- Holds jewellery, nail tools and spectacles in an ultrasonic bath, and lifts them out with dry fingers.
- Datum: top of the ledge it hangs on; plan is an oval about two centres 25 mm apart.
- Ledge: opening radius 61.5 mm, inside a well of radius 65.5 mm and 12 mm deep.
- Water level: 12.6 mm below datum.
- Tank: floor 56.1 mm below datum. Its wall has a radius of 62.5 mm at the top and 60 mm at the bottom, with a 10 mm corner. The basket must not touch it.
- Lid: leaves 16 mm above datum at the two ends.
- Test piece: 120 x 40 x 30 mm, 200 g, fully under water.
- Sound and water must pass through freely.
- Water at up to about 50 °C, with detergent. 60,000 a year.

Polypropylene stands warm detergent and moulds well at 1.5 mm. The floor's underside hangs 49 mm below the ledge, 7.1 mm clear of the tank, and leaves 34.9 mm of water over it. The test piece needs 30 mm, plus 1.5 mm where its corners ride up the 10.5 mm inner bend.

The wall leans 4°, for draft and for clearance. The brim's radius of 65 mm gives 0.5 mm of play in the well.

The floor is a grid of 4 mm holes at 6 mm pitch. Thirty-six windows cut the lower wall and corner. They open downward, so the mould needs no slides. Pieces under about 7 mm can slip out through them.

A finger loop stands on the brim at each end, 14 mm above the ledge and well above the water. Its 3.3 mm top bar carries 1 N over 20 mm, which is about 1 MPa.

CAD program (FreeCAD, mm):

```python
"""Basket. The brief's datum, the top of the ledge, is at z = 90 here; the oval's middle is at x = 0, y = 1.5."""

import math
import FreeCAD as App
import Part
from FreeCAD import Vector

BATH_Y, STRAIGHT = 1.5, 25
LEDGE = 90
BASKET_R, BASKET_RIM_R, BASKET_Z, BASKET_T, BASKET_CORNER, BASKET_SLOPE = 60.8, 65, 41, 1.5, 12, 4
SLOTS, SLOT_W, SLOT_R, SLOT_TOP = 36, 7, 55.5, 58
MESH, MESH_PITCH, MESH_R = 4, 6, 43
GRIP_R, GRIP_T, GRIP_W, GRIP_TOP, GRIP_BAR = 62.4, 2.2, 27, 104, 3.3  # a low finger loop on each end of the brim, against the well's wall


def lean(height, angle):
    return height * math.tan(math.radians(angle))


def both_ends(body):
    """The body and its twin, half a turn round the middle of the bath."""
    return body.fuse(body.rotated(Vector(0, BATH_Y, 0), Vector(0, 0, 1), 180))


def oval(section):
    """Carries a section, drawn as radius and height in the XZ plane, round the bath."""
    centre = Vector(0, BATH_Y + STRAIGHT / 2, 0)
    start = section.translated(centre)
    bend = start.revolve(centre, Vector(0, 0, 1), 180)
    side = start.extrude(Vector(0, -STRAIGHT, 0))
    return both_ends(bend.fuse(side)).removeSplitter()


def profile(points, radii):
    corners = [Vector(x, 0, z) for x, z in points]
    arcs, ends = [], []
    for k, corner in enumerate(corners):
        if k not in radii:
            arcs.append(None)
            ends.append((corner, corner))
            continue
        radius = radii[k]
        back = (corners[k - 1] - corner).normalize()
        ahead = (corners[(k + 1) % len(corners)] - corner).normalize()
        half = back.getAngle(ahead) / 2
        reach = radius / math.tan(half)
        first, last = corner + back * reach, corner + ahead * reach
        middle = corner + (back + ahead).normalize() * (radius / math.sin(half) - radius)
        arcs.append(Part.Arc(first, middle, last).toShape())
        ends.append((first, last))
    edges = []
    for k, arc in enumerate(arcs):
        if arc:
            edges.append(arc)
        edges.append(Part.LineSegment(ends[k][1], ends[(k + 1) % len(ends)][0]).toShape())
    return Part.Face(Part.Wire(edges))


def block(x, y, z, size, height, taper):
    """A drafted block that stands on x, y, z."""
    a, b = size[0] / 2, size[1] / 2
    inset = lean(height, taper)
    body = Part.makeWedge(-a, 0, -b, inset - b, inset - a, a, height, b, b - inset, a - inset)
    # a wedge narrows along its own y, so stand it up
    body.Placement = App.Placement(Vector(x, y, z), App.Rotation(Vector(1, 0, 0), 90))
    return body


def basket_section():
    """Section of the basket's floor, wall and brim."""
    r, t = BASKET_R, BASKET_T
    foot = r - lean(LEDGE - BASKET_Z, BASKET_SLOPE)
    points = [
        (0, BASKET_Z), (foot, BASKET_Z), (r, LEDGE), (BASKET_RIM_R, LEDGE),
        (BASKET_RIM_R, LEDGE + t), (r - t, LEDGE + t), (foot - t, BASKET_Z + t), (0, BASKET_Z + t),
    ]
    return profile(points, {1: BASKET_CORNER, 2: 0.5, 5: 0.5 + t, 6: BASKET_CORNER - t})


def basket_slots():
    """Windows at even steps round the basket's corner, each open downward."""
    length = math.pi * SLOT_R + STRAIGHT  # half of the way round
    window = block(SLOT_R + 5, 0, BASKET_Z - 1, (10, SLOT_W + 0.6), SLOT_TOP - BASKET_Z + 1, 2)
    slots = []
    for k in range(1, SLOTS, 2):
        along = (k / SLOTS - 0.5) * length
        centre = max(-STRAIGHT / 2, min(STRAIGHT / 2, along))
        angle = math.degrees((along - centre) / SLOT_R)
        slot = window.rotated(Vector(0, 0, 0), Vector(0, 0, 1), angle)
        slots.append(slot.translated(Vector(0, BATH_Y + centre, 0)))
    return slots + [slot.rotated(Vector(0, BATH_Y, 0), Vector(0, 0, 1), 180) for slot in slots]


def finger_holes():
    """Each is open downward through the brim."""
    return both_ends(
        block(0, BATH_Y + STRAIGHT / 2 + BASKET_R + 5.1, LEDGE - 1,
              (GRIP_W - 2 * GRIP_BAR, 10), GRIP_TOP - GRIP_BAR - LEDGE + 1, 2)
    )


steps = range(-9, 10)
meshes = [(i * MESH_PITCH, BATH_Y + j * MESH_PITCH) for i in steps for j in steps
          if (i or j) and math.hypot(i * MESH_PITCH, max(abs(j) * MESH_PITCH - STRAIGHT / 2, 0)) < MESH_R]
loop = block(0, BATH_Y + STRAIGHT / 2 + GRIP_R, LEDGE + 1, (GRIP_W, GRIP_T), GRIP_TOP - LEDGE - 1, 0.6)
top_ends = [e for e in loop.Edges
            if e.BoundBox.ZMin > GRIP_TOP - 0.1 and e.BoundBox.XLength < 0.1]
loop = loop.makeFillet(GRIP_BAR, top_ends)
mesh = [Part.makeBox(MESH, MESH, BASKET_T + 2, Vector(x - MESH / 2, y - MESH / 2, BASKET_Z - 1))
        for x, y in meshes]
result = (
    oval(basket_section())
    .fuse(both_ends(loop))
    .cut(basket_slots())
    .cut(finger_holes())
    .cut(mesh)
)
Part.show(result)
```
